Each lifting ram of a stacker's mast pushes on a socket, and this piece passes the force on to the moving mast's top plate. The ram's axis is the datum. The socket is 66 mm across with a flat top and a 10 mm bore, which the rod closes from below. The top plate's underside is 195 mm higher, and the plate reaches 35 mm behind the axis and 32 outboard. A rail stands 42 mm ahead of the axis. On its way up the piece passes a fixed cross-plate 35 mm outboard. The ram pushes with up to 19 kN and may sit 2.5 mm off its axis. 400 are needed a year.

This is a short strut in compression that rides up and down with the mast, so a tube saves weight over a solid bar. S355 tube of 60 x 6 is sawn to 195 mm and welded at both ends.

The 60 mm diameter is the most that the neighbours allow with room for welds. It leaves 2 mm of top plate outboard, 3 mm of socket all round, and 5 mm to the fixed cross-plate.

The wall's 1,018 mm² carries 19 kN at 19 MPa, and the 2.5 mm offset adds about 4. At this length buckling plays no part.

Once the rod closes the socket's bore, the tube would be sealed. A 6.5 mm hole in its side, 105 mm up, vents it.

The part in OpenSCAD (millimetres):

```openscad
// Push tube.

$fn = 96;

RAIL_Z = [60, 2040];
SOCKET_Z = [1801, 1845];

PUSH_TUBE = [60, 6];
VENT_D = 6.5;
VENT_Z = 105;
VENT_ANGLE = -25;

eps = 0.1;

module tube() {
    length = RAIL_Z[1] - SOCKET_Z[1];

    difference() {
        cylinder(d = PUSH_TUBE[0], h = length);

        translate([0, 0, -eps])
            cylinder(d = PUSH_TUBE[0] - 2 * PUSH_TUBE[1], h = length + 2 * eps);

        translate([0, 0, VENT_Z])
            rotate([0, 90, VENT_ANGLE])
                cylinder(d = VENT_D, h = PUSH_TUBE[0]);
    }
}

tube();
```
